Design the large gear that drives the first reducer of a robot arm. Datum: the face of the reducer's input hub, with the axis upright.

- The hub has a spigot 110 mm across and 10 high, and six M8 threads on a 128 circle.
- The pinion has 25 teeth, module 3, 20°, and stands 180 mm from the axis. Its teeth reach from 1 mm below the datum to 25 above.
- A fixed cable tube, 80 mm across, passes through the middle.
- The housing leaves a radius of 153 mm and 28 mm of height.

The motor's peak puts 342 N m on the wheel, which turns at up to 1020 rpm in both directions, in grease. It must run for years without attention. 20 a year.

Centre distance fixes the teeth: 2 × 180 / 3 - 25 = 95, for a tip diameter of 291 mm, which clears the housing by 7.5 mm.

The rim is 24 mm wide and sits inside the pinion's 26, so small height errors don't shorten the contact. Tooth force is 342 / 0.1425 = 2400 N, and bending about 2400 / (24 × 3 × 0.44) = 76 MPa. Strength is easy; wear decides, so it is 16MnCr5, turned, hobbed and case-hardened, with the fits and then the teeth ground afterwards. At 1020 rpm the teeth run at 15 m/s, too fast to leave them as hardening warps them; the hob leaves stock on the flanks for this.

Inside the rim the web is only 12 mm thick. That saves inertia and sinks the screw heads: 12 + 8 = 20 mm, below the rim's 24 and clear of the ceiling. The 110 mm bore centres the wheel on the spigot and passes the cable tube. Six M8 screws at about 17 kN each hold 12 kN by friction; the torque asks 5.3 at their circle.

The part in CadQuery (millimetres):

```python
"""J1 wheel."""

import math
import cadquery as cq

CLEAR = {3: 3.4, 4: 4.5, 5: 5.5, 6: 6.6, 8: 9, 10: 11, 12: 13.5, 16: 17.5, 20: 22}
LEAD_IN = 0.5
PRESSURE_ANGLE = 20
BACKLASH = 0.08
MODULE, WHEEL = 3, 95
W, WEB, PILOT = 24, 12, 110
SCREW_CIRCLE, SCREWS, SCREW = 128, 6, 8


def tooth_flank(module, teeth, backlash):
    """(radius, half angle of the tooth) at the root, the start of the involute, its middle and the tip."""
    pressure, pitch = math.radians(PRESSURE_ANGLE), module * teeth / 2
    base, root, tip = pitch * math.cos(pressure), pitch - 1.25 * module, pitch + module - 0.03
    involute = lambda a: math.tan(a) - a
    half = lambda r: (math.pi * module / 2 - backlash) / (2 * pitch) + involute(pressure) - involute(math.acos(min(base / r, 1)))
    start = max(base, root + 0.3 * module)
    return [(r, half(r)) for r in (root, start, (start + tip) / 2, tip)]


def spur_teeth(module, teeth, width):
    """A solid with involute spur teeth, one of them on +x."""
    flank, step = tooth_flank(module, teeth, BACKLASH), 2 * math.pi / teeth
    flank[0] = (flank[0][0], flank[0][1] + 0.12 * module / flank[0][0])
    outline = cq.Workplane("XY")
    for k in range(teeth):
        one, other = (
            [(r * math.cos(k * step + way * half), r * math.sin(k * step + way * half)) for r, half in flank]
            for way in (-1, 1)
        )
        outline = outline.lineTo(*one[0]) if k else outline.moveTo(*one[0])
        outline = (
            outline.lineTo(*one[1])
            .threePointArc(one[2], one[3])
            .lineTo(*other[3])
            .threePointArc(other[2], other[1])
            .lineTo(*other[0])
        )
    return outline.close().extrude(width)


def tip_radius(module, teeth):
    return module * (teeth + 2) / 2


J1_WHEEL_PROFILE = [
    (PILOT / 2, 0),
    (tip_radius(MODULE, WHEEL), 0),
    (tip_radius(MODULE, WHEEL), W),
    (128, W),
    (122, WEB),
    (PILOT / 2, WEB),
]

# Turned blank, with the bore and the rim chamfered
wheel = (
    cq.Workplane("XZ")
    .polyline(J1_WHEEL_PROFILE)
    .close()
    .revolve(360, (0, 0, 0), (0, 1, 0))
    .faces("%CYLINDER")
    .edges("%CIRCLE")
    .chamfer(LEAD_IN)
)

# Screw holes through the web
holes = (
    cq.Workplane("XY", origin=(0, 0, -1))
    .polarArray(SCREW_CIRCLE / 2, 180 / SCREWS, 360, SCREWS)
    .circle(CLEAR[SCREW] / 2)
    .extrude(WEB + 2)
)
wheel = wheel.cut(holes)

# Teeth
result = wheel.intersect(spur_teeth(MODULE, WHEEL, W))
```
